Two guide pins bring a robot's tool into line as it docks, then carry all the twist. Design one pin; we use 1,000 a year.

Take the mating face as datum. Above it, the pin sits in a 4.8 mm hole in an aluminium body, 12 mm deep: the first 11.4 mm from the face are reamed, the rest is left at 4.6 mm. An M3 screw with threadlocker comes down through the bottom of that hole, reaches 5.5 mm into the pin and draws it home. Below the face, the pin enters a hardened 4.8 mm bushing, 20 mm deep.

When it arrives, the bushing can be 0.9 mm off to any side. Once docked, the tool must repeat within 0.025 mm, and the pin takes 685 N sideways close to the face. It should last 200,000 dockings in oil mist and dust, and be replaceable with hand tools.

The pin has to find a hole 0.9 mm off and then fit it closely, so it is slim at the tip and full size at the root. It stands 17.5 mm out of the face, with a round tip 2.1 mm across. That leaves about 1.3 mm to each side in the bushing. It tapers up to 4.79 mm, and the last 0.8 mm before the face is cylindrical: that short land locates the tool.

With the 685 N at the end of the land, bending is 685 × 0.8 / 10.8 mm³ = 51 MPa and shear 38 MPa. Strength is ample; wear decides the steel. 16MnCr5 is turned, case-hardened and ground. The end with the M3 thread is left soft.

The shank is 12 mm long with 0.01 mm of play in its seat, and its last 1.5 mm narrow so that it starts straight and clears the unreamed end of the hole. The thread is 7 mm deep for the screw's 5.5. The pin is round and can turn with the screw, so grip its taper in pliers while you undo the screw; then the pin comes out. Hold the new one in soft jaws while you tighten.

CAD program (FreeCAD, mm):

```python
"""Tapered pin."""

import FreeCAD as App
import Part
from FreeCAD import Vector
from math import radians, sin, tan

EDGE = 0.3  # edge breaks and lead-ins
DRILL_POINT = 140
PIN_D, PIN_L, PIN_LAND, PIN_TIP_D = 4.8, 17.5, 0.8, 2.1
PIN_SHANK_L, PIN_PLAY, PIN_LEAD = 12, 0.01, 1.5
PIN_THREAD_L, PIN_CORE_L = 7, 8.5
SCREW_D = 3
SCREW_CORE_D = 2.5


def point_l(d):
    """Length of a drill's point."""
    return d / 2 / tan(radians(DRILL_POINT / 2))


def section(corners):
    """Half section of a round piece from its corners: (r, z), or (r, z, radius) if rounded."""
    points = [Vector(corner[0], 0, corner[1]) for corner in corners]
    edges, last = [], points[0]
    for i in range(1, len(points)):
        point = points[i]
        if len(corners[i]) == 3:
            radius = corners[i][2]
            back = (points[i - 1] - point).normalize()
            ahead = (points[(i + 1) % len(points)] - point).normalize()
            half = back.getAngle(ahead) / 2
            inward = (back + ahead).normalize()
            start = point + back * (radius / tan(half))
            middle = point + inward * (radius / sin(half) - radius)
            end = point + ahead * (radius / tan(half))
            edges.append(Part.LineSegment(last, start).toShape())
            edges.append(Part.Arc(start, middle, end).toShape())
            last = end
        else:
            edges.append(Part.LineSegment(last, point).toShape())
            last = point
    edges.append(Part.LineSegment(last, points[0]).toShape())
    return Part.Face(Part.Wire(edges))


def drilling(*steps):
    """The room of a blind stepped hole down -Z: (diameter, depth) each, ending in the drill's point."""
    corners, top = [(0, 0)], 0
    for d, depth in steps:
        corners += [(d / 2, -top), (d / 2, -depth)]
        top = depth
    outline = section(corners + [(0, -top - point_l(steps[-1][0]))])
    return outline.revolve(Vector(0, 0, 0), Vector(0, 0, 1), 360)


PIN_R = (PIN_D - PIN_PLAY) / 2
PIN_TAPER = [(0, -PIN_L), (PIN_TIP_D / 2, -PIN_L, PIN_TIP_D / 2), (PIN_R, -PIN_LAND)]
PIN_SHANK = [(PIN_R - EDGE, PIN_SHANK_L), (PIN_R, PIN_SHANK_L - PIN_LEAD)]

outline = section(PIN_TAPER + PIN_SHANK[::-1] + [(0, PIN_SHANK_L)])
thread = drilling((SCREW_D, PIN_THREAD_L), (SCREW_CORE_D, PIN_CORE_L))
pin = outline.revolve(Vector(0, 0, 0), Vector(0, 0, 1), 360)
pin = pin.cut(thread.translated(Vector(0, 0, PIN_SHANK_L)))

result = pin
Part.show(result)
```
